- Four of these carry a 9 g camera assembly on a small drone and keep rotor vibration, 370 to 500 Hz, out of the picture.
- Datum: the damper's middle. It joins two level plates, each 1.2 mm thick, whose facing sides lie 2.35 mm above and below. Each plate has a 3 mm hole on the damper's axis.
- The camera hangs ahead of all four. At rest the front pair is pressed with 0.1 N each and the rear pair is pulled with 0.06 N each.
- Sideways sway of 0.7 mm must be free.
- It goes in and comes out by hand, with no loose parts.
- It must stay soft from -10 to 40 °C.
- 400,000 a year.

Softness at -10 °C points to silicone, here 30 Shore A. A solid plug this short would be several times stiffer and pass more vibration, so the damper is a hollow ball, 6 mm across with a 0.55 mm wall. I estimate 0.7 N/mm, to be tested. The resting load then moves it only 0.1 / 0.7 ≈ 0.14 mm.

Because the rear pair is pulled, both ends must hold in tension. Each has a 3 mm neck as long as the plate is thick, and a button 4.4 mm wide behind it. The button is coned, so it leads itself into the hole. A 1.8 mm bore runs through both necks and lets the button fold as it is pushed in.

The same bore lets the moulding's core pin out: the ball is stretched and blown off it. Both ends are alike, so it can't be fitted upside down.

The model, in CadQuery:

```python
"""Damper. A hollow ball of 30 Shore A about its middle, with a neck and a coned button at each end."""

import cadquery as cq

DUCT_Z = 14.5
BRACKET_Z, BRACKET_T = 20.4, 1.2
DAMPER_Z, DAMPER_D, DAMPER_WALL, DAMPER_NECK, DAMPER_BORE, DAMPER_FLANGE = DUCT_Z + BRACKET_T, 6, 0.55, 3, 1.8, (4.4, 1)


def damper_hollow(reach):
    """The inside of the ball, with its bores drawn out to reach."""
    half, bore = (BRACKET_Z - DAMPER_Z) / 2, DAMPER_BORE / 2
    return (
        cq.Workplane("XZ")
        .moveTo(1.7, DAMPER_WALL - half)
        .threePointArc((DAMPER_D / 2 - DAMPER_WALL, 0), (1.7, half - DAMPER_WALL))
        .lineTo(bore, half - 0.3)
        .lineTo(bore, reach[1])
        .lineTo(0, reach[1])
        .lineTo(0, reach[0])
        .lineTo(bore, reach[0])
        .lineTo(bore, 0.3 - half)
        .close()
        .revolve(360, (0, 0), (0, 1))
    )


half, neck, (flange, height) = (BRACKET_Z - DAMPER_Z) / 2, DAMPER_NECK / 2, DAMPER_FLANGE
under = half + BRACKET_T
button = [(neck, half), (neck, under), (flange / 2, under), (flange / 2, under + 0.4), (neck, under + height), (0, under + height)]
damper = (
    cq.Workplane("XZ")
    .moveTo(2, -half)
    .threePointArc((DAMPER_D / 2, 0), (2, half))
    .polyline(button + [(r, -z) for r, z in button[::-1]], includeCurrent=True)
    .close()
    .revolve(360, (0, 0), (0, 1))
    .cut(damper_hollow((-6, 6)))
)

result = damper
```
